An air cylinder that swings pallet hooks pushes back against a bracket on the gripper. The bracket is only a 12 mm plate standing on edge, too narrow for the cylinder's foot. This part goes between them.

From the cylinder's axis:
- Foot: flat, 54 mm high and 62 mm wide, with 6.6 mm holes at ±20 mm in height and ±24 mm in width. It must lie flat.
- Bracket: its front edge is upright and centred on the axis, with two M6 threads at ±8 mm in height, 12 mm deep.
- The gripper's base plate lies 36 mm below the axis and may be touched.
- Load: up to 480 N along the axis, push and pull, at every pallet.
- Weight comes off the robot's payload. Make 240 a year.

I use a square plate, 70 x 70 x 10 mm, in 6061-T6. It covers the whole foot, and its lower edge ends 1 mm above the gripper's base plate. A plate of 72 mm leaves no gap there, and countersunk screws let the plate shift nowhere: cut slightly too large, it jams on the base plate, and the screw heads stand proud under the foot.

Two screws at the middle hold it to the bracket's edge. The foot covers them, so they are countersunk and lie flush. Four M6 threads go right through for the foot's screws. In aluminium I want well over one diameter of thread, and 10 mm has room for 1.5; that sets the thickness. Bending does not: half the pull, 240 N, acts 18 mm beside the bracket and gives about 4 MPa.

The blank is cut by laser, then drilled, countersunk and tapped. It is tumbled, so that no burr holds the foot off, and anodised.

The part in build123d (millimetres):

```python
"""Cylinder plate. The cylinder's axis is z, height runs along x and width along y; the foot lies on z = 0, the bracket's edge on the other face."""

import math
from collections import namedtuple
from build123d import *

def polar(r, angle, about=(0, 0)):
    return about[0] + r * math.cos(math.radians(angle)), about[1] + r * math.sin(math.radians(angle))


def corners(x, y, about=(0, 0)):
    return [(about[0] + i * x, about[1] + j * y) for i, j in ((1, 1), (-1, 1), (-1, -1), (1, -1))]


CENTRE = [(0, 0)]
PITCH = {3: 0.5, 4: 0.7, 5: 0.8, 6: 1, 8: 1.25, 10: 1.5, 12: 1.75, 16: 2, 20: 2.5, 24: 3}
CLEAR = {3: 3.4, 4: 4.5, 5: 5.5, 6: 6.6, 8: 9, 10: 11, 12: 13.5, 16: 17.5, 24: 26}
SINK = {6: 13.5, 12: 27}
DISC_T = 20
RAM_PIVOT = (168, 16)
RAM_PLATE = (2 * (RAM_PIVOT[1] + DISC_T - 1), 70, 10)  # ends 1 mm above the gripper's base plate
RAM_PLATE_SCREWS = [(-8, 0), (8, 0)]
RAM_FOOT_SCREWS = corners(20, 24)
UP = Plane((0, 0, 0), (1, 0, 0), (0, 1, 0))  # faces along Y, with its x along X and its y along -Z
FACES = {"X": Plane.YZ, "Y": UP, "Z": Plane.XY}
CUT = Mode.SUBTRACT
Cut = namedtuple("Cut", "side level at kind d depth pitch", defaults=[None])


def outline(points, plane=Plane.XY, bevel=False):
    """A face from corners (x, y) or (x, y, radius); with bevel, chamfers take the place of the radii."""
    spots, ends, edges = [Vector(*p[:2]) for p in points], [], []
    for k, p in enumerate(points):
        here = spots[k]
        a, b = (spots[k - 1] - here).normalized(), (spots[(k + 1) % len(spots)] - here).normalized()
        r, half = p[2] if len(p) > 2 else 0, math.radians(a.get_angle(b)) / 2
        back = r / math.tan(half)
        ends.append((here + a * back, here + (a + b).normalized() * (r / math.sin(half) - r) if r else None, here + b * back))
    for k, (start, middle, end) in enumerate(ends):
        if middle is not None:
            edges.append(Edge.make_line(start, end) if bevel else Edge.make_three_point_arc(start, middle, end))
        if (ends[(k + 1) % len(ends)][0] - end).length > 1e-4:
            edges.append(Edge.make_line(end, ends[(k + 1) % len(ends)][0]))
    return plane * Face(Wire(edges))


def oblong(length, width, r=0, about=(0, 0), slant=0):
    return [(*polar(math.hypot(x, y), math.degrees(math.atan2(y, x)) + slant, about), r) for x, y in corners(length / 2, width / 2)]


def prism(points, z0, z1, plane=Plane.XY, mode=Mode.ADD):
    extrude(outline(points, plane.offset(z0)), abs(z1 - z0), dir=plane.z_dir * math.copysign(1, z1 - z0), mode=mode)


def spun(profile):
    return Solid.revolve(outline(profile, Plane.XZ, bevel=True), 360, Axis.Z)


def spin(profile, at=CENTRE, plane=Plane.XY, mode=Mode.ADD):
    """Revolves corners (radius, height) or (radius, height, chamfer) about the plane's normal, at each place."""
    add([plane * Pos(*p) * spun(profile) for p in at], mode=mode)


def hole_profile(cut):
    r, deep = cut.d / 2, cut.depth
    if cut.kind == "tap":  # the drill goes three pitches past the thread
        pitch = cut.pitch or PITCH[cut.d]
        core, drilled = r - pitch / 2, deep + 3 * pitch
        return [(0, 0), (r, 0), (r, deep), (core, deep), (core, drilled), (0, drilled + core * math.tan(math.radians(20)))]
    if cut.kind in ("bore", "ream"):  # H7, with a lead-in
        lead = 0.8 if cut.kind == "bore" else 0.4
        return [(0, 0), (r + lead, 0), (r, lead), (r, deep), (0, deep)]
    return [(0, 0), (r, 0), (r, deep), (0, deep + 0.6 * r * (cut.kind == "drill"))]


def machine(cuts):
    holes = []
    for cut in cuts:
        hole = spun([(r, cut.level + (z if cut.side[0] == "-" else -z)) for r, z in hole_profile(cut)])
        holes += [FACES[cut.side[1]] * Pos(*p) * hole for p in cut.at]
    if holes:
        add(holes, mode=CUT)


def countersink(m, thickness, at):
    """Holes for countersunk screws whose heads lie at z = 0."""
    spin([(0, 0), (SINK[m] / 2, 0), (CLEAR[m] / 2, (SINK[m] - CLEAR[m]) / 2), (CLEAR[m] / 2, thickness), (0, thickness)], at, mode=CUT)


CYLINDER_PLATE_CUTS = [Cut("-Z", 0, RAM_FOOT_SCREWS, "tap", 6, RAM_PLATE[2] + 2)]

with BuildPart() as p:
    prism(oblong(*RAM_PLATE[:2], 3), 0, RAM_PLATE[2])
    countersink(6, RAM_PLATE[2], RAM_PLATE_SCREWS)
    machine(CYLINDER_PLATE_CUTS)

result = p.part
```
